A submarine model needs up to 11 kg of removable ballast low in its hull, shared between two bays, each 220 mm long, and set in steps of about half a kilogram. Seen along the hull, measured from its axis: the bore has a radius of 89 mm, and a tank's underside is 30 mm down. A 6 mm hanging rod runs 48 mm below. Two 8 mm tubes run 60 mm to each side and 46 mm down. Two rails, 12 mm wide, rise to a radius of 77.7 mm at 28° either side of the bottom. When the ballast slides along the hull it must clear an 11 mm wide fitting at the bottom that reaches up to 71 mm below the axis, and a valve beside it that ends 82 mm below. Tank, rod and tubes slide with it; once the ballast is out of the hull and the rod is drawn, each piece must drop straight down. Damp is possible; 115 pieces a year.

The space is a low segment full of obstacles, constant along the hull, so flat plates with one outline fill it best. Laser-cut S235 is cheap for its weight, and zinc plating handles the damp.

At 12 mm thick a plate weighs about 0.48 kg, the step asked for. Thirteen take up 156 mm of a bay.

The outline is a disc of 88 mm radius, cut flat 32 mm below the axis under the tank and 79 mm below it over the valve. An 18 mm wide notch, up to 60 mm below the axis, passes the bottom fitting. Notches at the rails leave 0.8 mm over them, so the plates hang clear and never drag.

Two 12 mm slots, open at the top, straddle the tubes. A plate can therefore drop away downward as soon as the rod leaves its 6.6 mm hole. That hole is drilled, the rest is as cut.

CAD program (FreeCAD, mm):

```python
"""Ballast plate."""

import FreeCAD as App
import Part
from FreeCAD import Vector

RAIL_H = 20
RAIL_TOP = 77.7
RAIL_ANGLES = (-118, -62)
RAIL_NOTCH_W = 15
BALLAST_RAIL_PLAY = 0.8  # only the frames ride on the rails; the plates hang clear of them on their keel rod
KEEL_Y = -60
KEEL_NOTCH_W = 18
KEEL_FLAT = -79  # the discs are cut flat here, and pass the relief valve with three turns of its thread to spare
LOWER_RODS = [(-60, -46), (60, -46)]
ROD_HOLE = 6.6
SPACER_D = 8
BALLAST_T = 12
BALLAST_TOP = -32
BALLAST_D = 176
BALLAST_SLOT_W = 12
KEEL_ROD = (0, -48)


def upright_edges(shape):
    return [e for e in shape.Edges if e.BoundBox.ZLength > BALLAST_T / 2]


def rounded_box(length, width, radius, corner):
    """A box as thick as the plate, with its upright edges rounded."""
    box = Part.makeBox(length, width, BALLAST_T, corner)
    return box.makeFillet(radius, upright_edges(box))


def rod_slot(x, y):
    """A slot with a round bottom, open to the top of the plate."""
    r = BALLAST_SLOT_W / 2
    bottom = y - SPACER_D / 2 - 0.3
    left, right = Vector(x - r, bottom + r, 0), Vector(x + r, bottom + r, 0)
    top_left, top_right = Vector(x - r, 0, 0), Vector(x + r, 0, 0)
    wire = Part.Wire([
        Part.Arc(left, Vector(x, bottom, 0), right).toShape(),
        Part.LineSegment(right, top_right).toShape(),
        Part.LineSegment(top_right, top_left).toShape(),
        Part.LineSegment(top_left, left).toShape(),
    ])
    return Part.Face(wire).extrude(Vector(0, 0, BALLAST_T))


disc = Part.makeCylinder(BALLAST_D / 2, BALLAST_T)
band = Part.makeBox(2 * BALLAST_D, BALLAST_TOP - KEEL_FLAT, BALLAST_T, Vector(-BALLAST_D, KEEL_FLAT, 0))
plate = disc.common(band)
plate = plate.makeFillet(3, [e for e in upright_edges(plate) if abs(e.CenterOfMass.y - BALLAST_TOP) < 0.001])

cuts = [rounded_box(KEEL_NOTCH_W, BALLAST_D / 2, 3, Vector(-KEEL_NOTCH_W / 2, KEEL_Y - BALLAST_D / 2, 0))]

rail_notch = rounded_box(RAIL_H, RAIL_NOTCH_W, 1.5, Vector(RAIL_TOP - BALLAST_RAIL_PLAY, -RAIL_NOTCH_W / 2, 0))
for angle in RAIL_ANGLES:
    cuts.append(rail_notch.rotated(Vector(0, 0, 0), Vector(0, 0, 1), angle))

for x, y in LOWER_RODS:
    cuts.append(rod_slot(x, y))  # the rods' spacers lie in these

cuts.append(Part.makeCylinder(ROD_HOLE / 2, BALLAST_T, Vector(KEEL_ROD[0], KEEL_ROD[1], 0)))

result = plate.cut(cuts).removeSplitter()
Part.show(result)
```
